This frame joins a quadcopter's two front arm hinges and carries its upper boards, forward cameras and half the gimbal. Axes: x left, y aft, z up, in mm.

- Hinge pins: (±33, −58), tops at z 83.7; keys Ø6.4 x 2 with flats at 2.1 and 2.7; M2.5 screws from above.
- Open arms bear at x ±24.5, y −61.6 to −64.3; folded arms on an inboard lug 5.7 to 9.2 from the pin.
- Deck: pockets Ø4.4, floor z 40.8, at (±21.3, −41) and (±21.3, −30), with an M2 screw from below through each floor.
- Boards, underside z 87.6: M2 at (±18, −77.5), (±18, −31.5), (±17.5, −97). The first board sheds heat through 0.6 pads at x ±20.7.
- M2 from below: battery socket (±12, −31.5, 81); bay liner (±12, −79.5, 79.8).
- Gimbal dampers: Ø4 necks, (±13.5, −106.5), for a 1.7 plate at z 83.7.
- Camera backs, 8 square: (±30, −111.5, 76.7).
- Wire grommets: Ø4.8 grooves, (±23.3, −47.6, 78.6).

Worst load: 19.6 N upward, 125 outboard of one hinge. 50,000 a year.

Nearly every neighbour meets this frame at its own height, so one A380 die casting replaces a stack of brackets. Only the fourteen M2 threads are cut afterwards.

The base is a 1.7 mm plate, as the dampers require, with two large windows. A cross bar just behind y −75 stands above and below it, 7.2 mm deep and at least 3 mm wide. If it alone carries the worst landing, it bends at 19.6 N x 137 mm / 26 mm³ = 103 MPa, against a yield near 160 MPa. Two rails run aft from the bar, and their tops take the heat pads.

The hinge ears are 3.8 mm thick. Their pockets copy the key's unequal flats, so a pin fits only one way. The stop lugs and pads are cast on.

Four posts, 4.3 mm across at the foot, drop into the deck's pockets. A web joins each fore-and-aft pair. Posts and webs have 1.1° of draft, because they are over 40 mm long.

CAD program (build123d, mm):

```python
"""Nose frame. Bridge between the front hinges; carries the gimbal, the forward cameras and the upper boards."""

import math
from build123d import *

LINER_Z = 78.6
LINER_T = 1.2
LINER_SCREW = (12, -79.5)
FRONT_EYE = (30, -123.5, 76.7)
MODULE_W = 8
MODULE_L = 9.5
NEST_DEPTH = 0.5
NEST_PLAY = 0.03
NEST_SHIFT = 1.4
PIVOT = {"front": (33, -58, 70.5), "rear": (33, 56, 28.7)}
KNUCKLE_H = 12.8
KNUCKLE_GAP = 0.4
KNUCKLE_DRAFT = 1.7
HEEL_X, HEEL_SPAN, PAD_H = 8.7, (3.6, 6.3), 6  # open, a heel on the knuckle bears on a pad of the frame
STOP_R, STOP_ANGLE, STOP_DEPTH = 5.7, 30, 1.8  # folded, a lug of the frame meets the end of a notch in the knuckle
SLEEVE_Z, GROMMET_X, GROMMET_Y, GROMMET_GROOVE = 8.1, 23.3, {"front": -47.6, "rear": 45.3}, (4.8, 2.4)  # where an arm's wires enter the frame
KEY_D = 6.4
KEY_FLATS = (2.1, 2.7)
KEY_H = 2
EAR_T = 3.8
EAR_R = 5.2
DECK_Z = 39.7
DECK_T = 1.7
BRIDGE_Z, BRIDGE_T = PIVOT["front"][2] + KNUCKLE_H + KNUCKLE_GAP, 1.7
POSTS, POST_D, POST_SINK = ((21.3, -41), (21.3, -30)), 4.3, 0.6  # the posts' feet stand in pockets of the deck
RIB_DEPTH, RAIL_TOP, CAST_DRAFT = 3.8, 87.1, 2
UPPER_BOARDS_Z = 87.6
MOTOR_BOARD_SCREWS = ((18, -77.5), (18, -31.5))
GNSS_Y = -97
GNSS_SCREW_X = 17.5
SOCKET_Z = 77
SOCKET_SCREW = (12, -31.5)
DAMPER_NECK = 4
DAMPERS = ((13.5, -106.5, BRIDGE_Z), (17.5, -50.5, DECK_Z))  # x, y, and z of the frame that each hangs from
SIDES = (1, -1)
UP = (0, 0, 1)
DOWN = (0, 0, -1)
TAP_DRILLS = {1.6: 1.25, 2: 1.6, 2.5: 2.05}


def tan(angle):
    return math.tan(math.radians(angle))


def both(points):
    """Each point, and its mirror image in x."""
    return [(side * x, *rest) for x, *rest in points for side in SIDES]


def symmetric(half):
    return [*half, *((-x, *rest) for x, *rest in reversed(half) if x)]


def facing(at, way):
    return Location(Plane(at, z_dir=way))


def turned(profile, at=(0, 0, 0), way=UP):
    """A solid of revolution from (radius, height) corners."""
    return Solid.revolve(Face(Wire.make_polygon([(r, 0, z) for r, z in profile])), 360, Axis.Z).moved(facing(at, way))


def post(at, d, root, tip, draft=1.0):
    """An upright pin, d across at its tip and thicker toward its root."""
    return turned([(0, tip), (d / 2, tip), (d / 2 + abs(root - tip) * tan(draft), root), (0, root)], (*at, 0))


def rod(at, way, d, length):
    return Solid.make_cylinder(d / 2, length, Plane(at, z_dir=way))


def block(xs, ys, zs):
    spans = [sorted(span) for span in (xs, ys, zs)]
    return Solid.make_box(*(b - a for a, b in spans), Plane([a for a, _ in spans]))


def rib(xs, ys, root, tip, draft=1.0):
    """An upright block, of that plan at its tip and thicker toward its root."""
    (x0, x1), (y0, y1) = sorted(xs), sorted(ys)
    plan = lambda z, g: Wire.make_polygon([(x0 - g, y0 - g, z), (x1 + g, y0 - g, z), (x1 + g, y1 + g, z), (x0 - g, y1 + g, z)])
    return Solid.make_loft([plan(tip, 0), plan(root, abs(root - tip) * tan(draft))], ruled=True)


def across(outline, x0=-60, x1=60):
    """A side outline (y, z), drawn out from x0 to x1."""
    return Solid.extrude(Face(Wire.make_polygon([(x0, y, z) for y, z in outline])), (x1 - x0, 0, 0))


def sector(r0, r1, start, end, z0, z1):
    return Solid.revolve(Face(Wire.make_polygon([(r0, 0, z0), (r1, 0, z0), (r1, 0, z1), (r0, 0, z1)])), end - start, Axis.Z).rotate(Axis.Z, start)


def tapped(at, way, d, thread, depth):
    """A tapped hole: the thread at its major diameter, the core hole and the drill's point."""
    core = TAP_DRILLS[d]
    return turned([(0, -0.5), (d / 2, -0.5), (d / 2, thread), (core / 2, thread), (core / 2, depth), (0, depth + 0.3 * core)], at, way)


def hinge_key(z, height, play=0.0):
    return rod((0, 0, z), UP, KEY_D + play, height) & block((-5, 5), (-KEY_FLATS[0] - play / 2, KEY_FLATS[1] + play / 2), (z, z + height))


HINGE_TOP = KNUCKLE_H + KNUCKLE_GAP
DECK_TOP = DECK_Z + DECK_T
BRIDGE_TOP = BRIDGE_Z + BRIDGE_T
SOCKET_TOP = SOCKET_Z + 4
FRAME_TOP_SCREWS = [*both(MOTOR_BOARD_SCREWS), *both([(GNSS_SCREW_X, GNSS_Y)])]
POST_FOOT = DECK_TOP - POST_SINK
KEY_POCKET_H = KEY_H + 0.05
FRAME_TAPS = [*(((x, y, POST_FOOT), UP, 2, 5.4, 6.6) for x, y in both(POSTS)), *(((x, y, LINER_Z + LINER_T), UP, 2, 6.7, 7.2) for x, y in both([LINER_SCREW])),
              *(((x, y, UPPER_BOARDS_Z), DOWN, 2, 5, 5.5) for x, y in FRAME_TOP_SCREWS), *(((x, y, SOCKET_TOP), UP, 2, 5.3, 5.8) for x, y in both([SOCKET_SCREW]))]


def hinge_ears(kind, root):
    """The ears that carry a pair of hinge pins, each with a keyed pocket and a stop lug."""
    x, y, z = PIVOT[kind]
    z += HINGE_TOP
    with BuildPart() as ear:
        with BuildSketch(Plane((x, y, z))):
            Circle(EAR_R)
            Polygon((0.8, EAR_R - 0.1), (root - x, 8), (root - x, -8), (0.8, 0.1 - EAR_R), align=None)
        extrude(amount=EAR_T, taper=2)
        split(bisect_by=Plane((x + 2.8, y, z + EAR_T), z_dir=(0.85, 0, 1)), keep=Keep.BOTTOM)
        lug = sector(STOP_R, 9.2, 180 - STOP_ANGLE / 2, 180 + STOP_ANGLE / 2, z - 1, z).moved(Location((x, y, 0)))
        extrude(lug.faces().sort_by(Axis.Z)[-1], KNUCKLE_GAP + STOP_DEPTH - 0.3, DOWN, taper=1.2)
        key = hinge_key(z, KEY_POCKET_H, 0.1).moved(Location((x, y, 0)))
        extrude(key.faces().sort_by(Axis.Z)[-1], KEY_POCKET_H, DOWN, taper=-1.2, mode=Mode.SUBTRACT)
        add(post((x, y), 2.8, z + EAR_T, z + KEY_POCKET_H, CAST_DRAFT), mode=Mode.SUBTRACT)
    return [ear.part, ear.part.mirror(Plane.YZ)]


def stop_pads(kind, root):
    """What the heels of a pair of open arms bear on."""
    (x, y, z), away = PIVOT[kind], 1 if kind == "rear" else -1
    face = x - HEEL_X + (KNUCKLE_H - PAD_H) * tan(KNUCKLE_DRAFT)
    return [rib((side * (face - 6), side * face), (y + away * HEEL_SPAN[0], y + away * 8), root, z + KNUCKLE_H - PAD_H, KNUCKLE_DRAFT) for side in SIDES]


def grommet_forks(kind, root):
    y, z, r = GROMMET_Y[kind], PIVOT[kind][2] + SLEEVE_Z, GROMMET_GROOVE[0] / 2 + 0.02
    notch = [rod((-30, y, z), (1, 0, 0), 2 * r, 60), across([(y - r, z), (y + r, z), (y + r + 0.15, z - 3), (y - r - 0.15, z - 3)])]
    return [rib((side * (GROMMET_X - 0.95), side * (GROMMET_X + 0.95)), (y - 4.2, y + 4.2), root, z - 1.6, 1.5) - notch for side in SIDES]


def camera_nest(at, way, root):
    """A hanging tab that takes the back of a vision module, looking that way; a ledge above and a cheek inboard square it."""
    (x, y, z), nest = at, MODULE_W / 2 + NEST_PLAY
    side, face = math.copysign(1, x), y + way * NEST_DEPTH
    middle = x - side * NEST_SHIFT
    plan = lambda level, half, front, back: Wire.make_polygon([(middle + u, face - way * v, level) for u, v in ((-half, front), (half, front), (half, back), (-half, back))])
    tab = Solid.make_loft([plan(z - 3, 4.3, 0.15, 1.9), plan(root, 4.6, 0, 2.3)], ruled=True)
    return tab - rib((x - side * nest, x + side * 6), (y, y + way), z - 5, z + nest, 0.7)


MODULE_BACK = FRONT_EYE[1] + 2.5 + MODULE_L


def nose_frame_casting():
    (x, front), (_, back) = POSTS
    with BuildPart() as frame:
        with BuildSketch(Plane.XY.offset(BRIDGE_Z)):
            Polygon(*symmetric([(33.3, MODULE_BACK - NEST_DEPTH), (33.3, -108.5), (22.5, -102), (22.5, -82), (24.6, -78), (24.6, -26.8)]), align=None)
            with Locations((0, -53.5)):
                RectangleRounded(36, 37, 3, mode=Mode.SUBTRACT)
            with Locations((0, -95)):
                RectangleRounded(19, 24, 3, mode=Mode.SUBTRACT)
            with Locations(*both([DAMPERS[0][:2]])):
                Circle(DAMPER_NECK / 2 + 0.05, mode=Mode.SUBTRACT)
        extrude(amount=BRIDGE_T, taper=CAST_DRAFT)
        for root, tip, end in ((BRIDGE_TOP, RAIL_TOP, -36), (BRIDGE_Z, BRIDGE_Z - RIB_DEPTH, -52.5)):  # a bar and two rails carry the front arms across
            add([rib((-24.2, 24.2), (-75.4, -72.4), root, tip, 3), *(rib((side * 19.2, side * 24.2), (-75.4, end), root, tip, 3) for side in SIDES)])
        add([*hinge_ears("front", 22.4), *stop_pads("front", BRIDGE_Z), *grommet_forks("front", BRIDGE_Z)])
        add([rib((side * 20.9, side * 22.1), (-101, -75), BRIDGE_Z, BRIDGE_Z - 3.5, 4) for side in SIDES])
        add([rib((-x, x), span, BRIDGE_Z, SOCKET_TOP + 0.3, 4) for span in ((-34.7, -33.2), (-28.7, -27.1))])  # the rear bar ties the posts together and carries the battery socket
        add([post(at, POST_D, BRIDGE_Z, POST_FOOT, 1.1) for at in both(POSTS)] + [rib((side * (x - 0.6), side * (x + 0.6)), (front, back), BRIDGE_Z, DECK_TOP + 1, 1.1) for side in SIDES])
        add([post(at, 4.4, BRIDGE_TOP, UPPER_BOARDS_Z, 4) for at in FRAME_TOP_SCREWS] + [post(at, 4.4, BRIDGE_Z, SOCKET_TOP, 4) for at in both([SOCKET_SCREW])])
        add([post(at, 4.4, BRIDGE_Z, LINER_Z + LINER_T, 4) for at in both([LINER_SCREW])])
        add([camera_nest((x, MODULE_BACK, z), -1, BRIDGE_Z) for x, _, z in both([FRONT_EYE])])
    return frame.part


with BuildPart() as frame:
    add(nose_frame_casting())
    add([tapped(*hole) for hole in FRAME_TAPS], mode=Mode.SUBTRACT)

result = frame.part
```
